A pair of nail nippers must open by itself after each cut, and this spring between the handles does that work. It sits on two domed pegs, each with a 3.1 mm dome radius, a 5.6 mm collar and a nose 2.7 mm across where it leaves the dome. Measured from one dome centre, the other lies 21.3 mm away when the tool is shut and 32.5 mm away when open. When open, each peg is also tilted 12.5° to the spring's axis.

The user should feel 5 to 8 N at the hand, which asks for 14 to 22 N from the spring when shut. It must stay on its pegs when open, must not pinch skin, and may be no more than 11 mm across. It should last 2 million strokes and stand steam at 134 °C. The maker needs 20,000 a year.

Skin and tilting ends both speak against open wire coils, so I wind a double volute from flat strip: its coils overlap, guide each other and close the gaps. The blank is a V of 0.30 mm stainless 301 spring strip, wound from its tips so that the point forms the outer band. There are five turns to each side. Each turn is 0.5 mm smaller in radius than the last, which leaves 0.20 mm between coils.

Each leg's width is 1.32 times the coil radius, so that all turns are stressed alike in torsion. The legs part in a full round, which eases the stress there.

The end coils rest about 2.1 mm beyond the dome centres, so the spring works from 28.4 to 17.2 mm. Its free length of 30.6 mm keeps it pressed on when open. On tilting pegs it bows, and I estimate that 0.28 mm strip would give 13 N when shut, short of the 14 N asked. Force grows with the cube of thickness, so the 0.30 mm strip gives 13 × (0.30/0.28)³, about 16 N. Thicker strip costs fatigue life, as stress is 7% higher than in 0.28 mm, and that life still has to be tested.

CAD program (CadQuery, mm):

```python
"""Barrel spring: origin midway between the pegs' domes, z along the spring's axis."""

import cadquery as cq
from math import sin

TURNS, BARREL_R, COIL_STEP = 5, 4.7, 0.5
COIL_R = [BARREL_R - k * COIL_STEP / 2 for k in range(2 * TURNS)]  # middle of the strip, half turn by half turn
COIL_Z = [2.7, 5.3, 7.8, 9.7, 11.3, 12.8, 13.9, 14.6, 15.1, 15.3, 15.3]  # outer edge; drawn free, into the pegs' domes
STRIP_T, STRAIGHT_END = 0.3, 0.5  # EN 10151 1.4310 +C1500
LEG_W = 1.32  # times the coil's radius: the legs taper, so that all turns are stressed alike
CROTCH = 2  # half turns to where the legs part, in a full round under the outer band


def spiral():
    """The middle of the strip, from the point of the V inward."""
    straight = cq.Vector(0, STRAIGHT_END, 0)
    end = cq.Vector(BARREL_R + COIL_STEP / 4, 0, 0)
    path = [cq.Edge.makeLine(end - straight, end)]
    for k, radius in enumerate(COIL_R):
        r = radius if k % 2 == 0 else -radius
        start, end = end, end + cq.Vector(-2 * r, 0, 0)
        path.append(cq.Edge.makeThreePointArc(start, start + cq.Vector(-r, r, 0), end))
    path.append(cq.Edge.makeLine(end, end + straight))
    return path


def leg():
    """Inner and outer edge of a leg of the V, at the ends of the half turns."""
    return [(z - LEG_W * radius, z) for z, radius in zip(COIL_Z, COIL_R + COIL_R[-1:])]


rows = leg()
stretches = list(enumerate(zip(spiral(), zip([rows[0], *rows], [*rows, rows[-1]]))))
part = cq.Workplane("XY")
for k, (edge, ends) in stretches[::-1]:  # from the innermost half turn outward
    sections = []
    for t in (n / 6 for n in range(7)):
        inner, outer = (a + (b - a) * t for a, b in zip(*ends))
        low = inner if k > CROTCH else 0
        plane = cq.Plane(origin=edge.positionAt(t), xDir=(0, 0, 1), normal=edge.tangentAt(t))
        section = cq.Workplane(plane).moveTo((low + outer) / 2, 0).rect(outer - low, STRIP_T)
        sections.append(section.val())
    part = part.union(cq.Workplane(obj=cq.Solid.makeLoft(sections)))
    if k == CROTCH:
        center = edge.arcCenter()
        plane = cq.Plane(origin=center, xDir=(0, 0, 1), normal=edge.positionAt(1) - center)
        part = part.cut(
            cq.Workplane(plane)
            .ellipse(inner + 0.05, edge.radius() * sin(inner / edge.radius()))
            .extrude(BARREL_R)
        )

result = part.mirror("XY", union=True)
```
